A telescopic pole is locked at any height by a hand lever on a clamp collar, and this is that lever. Datum: its 3 mm upright pin.

- The pin runs through two lugs, 19 mm apart.
- The pole's axis is 22 mm from the pin on one collar and 20 mm on the other; one lever must suit both. Round the pole the first collar is 34 mm across and the second 30 mm, and the lever must clear them.
- A steel shoe with a flat back, 13.8 mm high, lies between pin and pole. Shut, the lever must hold that back 5.05 mm from the pin's axis against 450 N, and stay there by itself. Open, it must let the shoe retreat by at least 1 mm.
- The collar has a flat face 6 mm from the pin, free to use as a stop from 4 to 7 mm either side of the pin; between lies the shoe's window.
- It swings through 90 degrees, and a gloved hand shuts it with no more than 50 N.
- Outdoor use. Each tool has two, so 40,000 a year.

An eccentric cam does the pressing and the locking in one piece. Its radius is 3.3 mm and its centre lies 1.8 mm from the pin. Shut, it stands 12 degrees past centre, where it reaches 3.3 + 1.8 cos 12° = 5.06 mm. The shoe's push then turns the lever further shut, and a finger on the collar's flat stops it. After 90 degrees of opening the reach is 3.67 mm, so the shoe gets 1.4 mm; a small heel behind the pin lands on the same flat.

Under 450 N I want glass-filled nylon. It is moulded along the pin, and only the thumb dimples need a slide.

Round the pin the lever is 18.6 mm high, to run between the lugs. From there a 3 mm paddle curves round the pole and widens to about 30 mm for a glove. I expect 33 to 46 N to shut it; that needs a sample, as it hangs on the friction of the cam.

CAD program (CadQuery, mm):

```python
"""Lever. About its pin, shut: the cam stands past centre and the finger lies on the collar; open, the heel behind the pin does."""

import math
import cadquery as cq

DRAFT = 0.6
LEVER_GAP = 19
LEVER_R = 20.3
DIMPLES = [(230, 1.3), (245, 2.1), (259, 2.7)]  # angle, ball radius
CAM_R = 3.3
CAM_THROW = 1.8
CAM_PAST = 12
CAM_ROOM = 6
HEIGHT = 16


def turned(*points):
    """The outline (radius, z), revolved."""
    return cq.Workplane("XZ").polyline(points).close().revolve(360, (0, 0), (0, 1))


def peg(d, tip, root, angle=DRAFT):
    """A drafted boss or core pin along z, d across at its tip."""
    return turned((0, tip), (d / 2, tip), (d / 2 + abs(root - tip) * math.tan(math.radians(angle)), root), (0, root))


def drafted(*points):
    """A convex outline in XY, extruded up; its walls lean in by the draft."""
    return cq.Workplane("XY").polyline(points).close().extrude(HEIGHT, taper=DRAFT)


def radial(radius, angle):
    return cq.Vector(radius * math.cos(math.radians(angle)), radius * math.sin(math.radians(angle)), 0)


neck, tip = LEVER_GAP / 2 - 0.2, 19.5
lean = HEIGHT * math.tan(math.radians(DRAFT))


def section():
    """The handle's drafted section, where the bend runs out into the straight."""
    return (
        cq.Workplane("YZ", origin=(LEVER_R - 5, 0, 0))
        .polyline([(-LEVER_R, 0), (3 - LEVER_R, 0), (3 - LEVER_R - lean, HEIGHT), (lean - LEVER_R, HEIGHT)])
        .close()
    )


bend = section().revolve(93, (0, 0), (0, -1))  # its end is buried in the hub
straight = section().extrude(8)

# the hub, in convex pieces that run into each other
finger = drafted((-2.5, -6.6), (CAM_ROOM, -6.6), (CAM_ROOM, -4.8), (-2.5, -4.8))
hub = drafted((0, 3), (-4.5, 3), (-4.5, -1.5), (-2.5, -5.58), (2.75, -5.58))
heel = drafted((-5.4, CAM_ROOM), (-5.4, 3), (-4.8, -1.5), (-3.6, -1.5), (-4.1, CAM_ROOM))
cam = turned((0, 0), (CAM_R, 0), (CAM_R - lean, HEIGHT), (0, HEIGHT)).translate(radial(CAM_THROW, CAM_PAST))

lever = (
    bend.union(straight)
    .union(hub)
    .union(finger)
    .union(heel)
    .union(cam)
    .intersect(turned((0, 0), (30, 0), (30, 15.5), (20, 13.9), (8, neck - 0.9), (3, neck - 0.9), (2.8, neck), (0, neck)))  # the paddle widens
    .intersect(cq.Workplane("XZ").center(tip - 60, 0).circle(60).extrude(30, both=True))
    .cut(peg(3.1, 0, neck))
    .mirror("XY", union=True)
)

for angle, r in DIMPLES:  # for the thumb, growing toward the tip
    centre = cq.Vector(LEVER_R - 5, 0, 0) + radial(LEVER_R + 0.8 * r, angle)
    lever = lever.cut(cq.Workplane("XY").sphere(r).translate(centre))

result = lever
```
